In the open mouth of a toy dinosaur, a blue tongue glows from a 3 mm lamp at its root. Children will pull at it.

The throat wall is 2 mm thick and splits down the middle when the head's two halves close. From the centre of its hole, on the wall's inner face:
- the hole is an ellipse, 11.3 mm wide and 7.3 mm high;
- the wall's inner face is flat down to 3.3 mm below centre, and slopes forward at 45 degrees from there;
- ribs stand 1.8 mm behind the wall, from 3.1 to 4.7 mm above and below centre, with free space between them for the lamp and its leads;
- side walls stand 7 mm to the left and right;
- the tongue may reach 23 mm forward, to stay behind the front teeth.

The lamp has a 3.8 mm collar, 1 mm thick, with 4.2 mm of body in front of it. The light should carry along the tongue. Quantity: 200,000 a year.

The head closes round the tongue, so a flange can hold it without screw or glue. It measures 13.2 x 9.2 x 1.5 mm and lies in the 1.8 mm slot between wall and ribs. A pull bears on the wall above the hole and at its sides; below the hole the wall slopes away from the flange.

Clear polycarbonate carries the light and stands bending. The tongue is an 11 x 7 mm ellipse at the root and tapers over 22 mm to 5 x 3.2 mm, with a rounded tip.

A 3.2 mm hole takes the lamp until its collar meets the flange. Ahead of it a narrower core runs on to 18 mm, tapering from 2.6 to 1.2 mm. It keeps the plastic above and below near 2 mm for the first half of the length, where a solid tongue would sink. Both holes come from one straight core pin, and the gate is on the hidden flange.

The part in FreeCAD (millimetres):

```python
"""Tongue. It points along Z from the inside of the throat."""

import math
import FreeCAD as App
import Part
from FreeCAD import Vector

WALL = 2.0
LEAST_DRAFT = 0.7
LAMP_HOLE = 3.2
TONGUE_L = 20
TONGUE_D = (11, 7)


def tan(degrees):
    return math.tan(math.radians(degrees))


def slab(x0, x1, y0, y1, z0, z1, r):
    box = Part.makeBox(x1 - x0, y1 - y0, z1 - z0, Vector(x0, y0, z0))
    corners = [e for e in box.Edges if e.BoundBox.ZLength > (z1 - z0) / 2]
    return box.makeFillet(r, corners)


def post(x, y, d, z0, z1, draft=LEAST_DRAFT):
    """A round post of diameter d at z0, which narrows by the draft toward z1."""
    base, axis, high = Vector(x, y, z0), Vector(0, 0, z1 - z0), abs(z1 - z0)
    if not draft:
        return Part.makeCylinder(d / 2, high, base, axis)
    return Part.makeCone(d / 2, d / 2 - tan(draft) * high, high, base, axis)


wide, high = TONGUE_D
sections = []
for k, size in enumerate((1, 0.83, 0.45)):
    center = Vector(0, 0, k * (TONGUE_L + WALL) / 2)
    ellipse = Part.Ellipse(center, wide / 2 * size, high / 2 * size)
    sections.append(Part.Wire(ellipse.toShape()))
tongue = Part.makeLoft(sections, True, False)
tip = [e for e in tongue.Edges if e.CenterOfMass.z > TONGUE_L + WALL - 0.01]
tongue = tongue.makeFillet(0.9, tip)
tongue = tongue.fuse(slab(-6.6, 6.6, -4.6, 4.6, -1.5, 0, r=1)).removeSplitter()  # flange
tongue = tongue.cut(post(0, 0, LAMP_HOLE, -2, 4.5, 0))
tongue = tongue.cut(post(0, 0, 2.6, 4.5, 18, 3))

result = tongue
Part.show(result)
```
